Behind this plate an infrared emitter looks ahead for obstacles. The plate closes the front of a small sensor head on a drone's roof. It should hide the electronics and let 940 nm light out.

Datum: the emitter's axis, on the head's front edge; depth counts forward. The head's outside is a rounded rectangle, 18.2 wide at the bottom and 17.95 at the top, reaching 5.7 below the axis and 6.2 above it, with 2.8 mm corners. The wall behind its edge is 1.1 thick, which leaves an opening 16.0 wide at the bottom and 15.75 at the top. The emitter's lens is 2 mm across, and its tip lies 0.85 behind the edge. Nothing limits you in front.

The drone flies in dry air from 0 to 40 °C, and hits things nose first now and then. We build 100,000 a year.

Dark polycarbonate that passes infrared does both jobs: it looks black and lets the emitter's light through. It also takes a knock better than acrylic. A polished injection mould keeps the surface clear for the beam.

The plate follows the head's outline and is 1.45 mm thick at the rim. Its middle is sunk by 0.4 mm, so that the rim takes the scrapes there. On the emitter's axis a ring surrounds a small dome, 2.4 mm across, through which the light leaves. The rim protects this dome too: it is only 0.3 mm high, which puts its tip 0.1 mm below the rim. A dome 0.5 mm high would stand 0.1 mm proud of the rim, and a flat obstacle would scratch it first.

At the back a spigot, 0.8 mm deep, enters the opening with 0.05 mm to spare. It centres the plate and gives the glue a second surface, and no screw gets in the way of the light. The spigot is hollow, so the emitter's lens stays clear. All features face forward or back, and a two-plate mould is enough.

The model, in CadQuery:

```python
"""Turret face. z points ahead; the dark plastic lets infrared light through."""

import math
import cadquery as cq

WALL = 1.1
DRAFT = 0.8
HEAD_HALF = 9.1
HEAD_Z = 57.1
HEAD_TOP = 69.0
HEAD_R = 2.8
HEAD_SEAM = HEAD_Z + HEAD_R
EYE_Z = 62.8


def lean(height, angle=DRAFT):
    return abs(height) * math.tan(math.radians(angle))


def head_plan():
    """The head seen from ahead; its sides lean in above the seam where its two halves meet."""
    half, slim = HEAD_HALF, lean(HEAD_TOP - HEAD_SEAM)
    low, high = HEAD_Z - EYE_Z, HEAD_TOP - EYE_Z
    outline = cq.Wire.makePolygon(
        [(half, low, 0), (half - slim, high, 0), (slim - half, high, 0), (-half, low, 0)], close=True
    )
    outline = outline.fillet2D(HEAD_R - 0.01, outline.vertices("<Y").Vertices())
    return outline.fillet2D(HEAD_R, outline.vertices(">Y").Vertices())


plan = head_plan()


def inset(d, z):
    """The plan at height z, moved inward by d."""
    return plan.offset2D(-d)[0].moved(cq.Location((0, 0, z)))


def slab(outline, z0, z1):
    return cq.Workplane("XY", origin=(0, 0, z0)).newObject([outline]).toPending().extrude(z1 - z0)


part = slab(plan, 0, 1.45).faces(">Z").edges().chamfer(0.2)
part = part.cut(cq.Workplane(obj=cq.Solid.makeLoft([inset(1.2, 1.05), inset(0.9, 1.45)], True)))

part = part.union(cq.Workplane("XY", origin=(0, 0, 1.0)).circle(4.8 / 2).extrude(0.35))
part = part.cut(
    cq.Workplane(obj=cq.Solid.makeCone(3.0 / 2, 3.0 / 2 + lean(0.3, 30), 0.3, pnt=cq.Vector(0, 0, 1.05)))
)

# A lens with a small flat on top
dome = (
    cq.Workplane("XZ", origin=(0, 0, 1.05))
    .moveTo(0, 0)
    .lineTo(0, 0.3)
    .lineTo(0.2, 0.3)
    .tangentArcPoint((2.4 / 2, 0), relative=False)
    .close()
    .revolve(360, (0, 0), (0, 1))
)
part = part.union(dome)                 # its tip lies 0.1 below the rim, out of reach of a flat obstacle

spigot = slab(inset(WALL + 0.05, -0.8), -0.8, 0).cut(slab(inset(2 * WALL + 0.05, -0.8), -0.8, 0))
part = part.union(spigot)

result = part
```
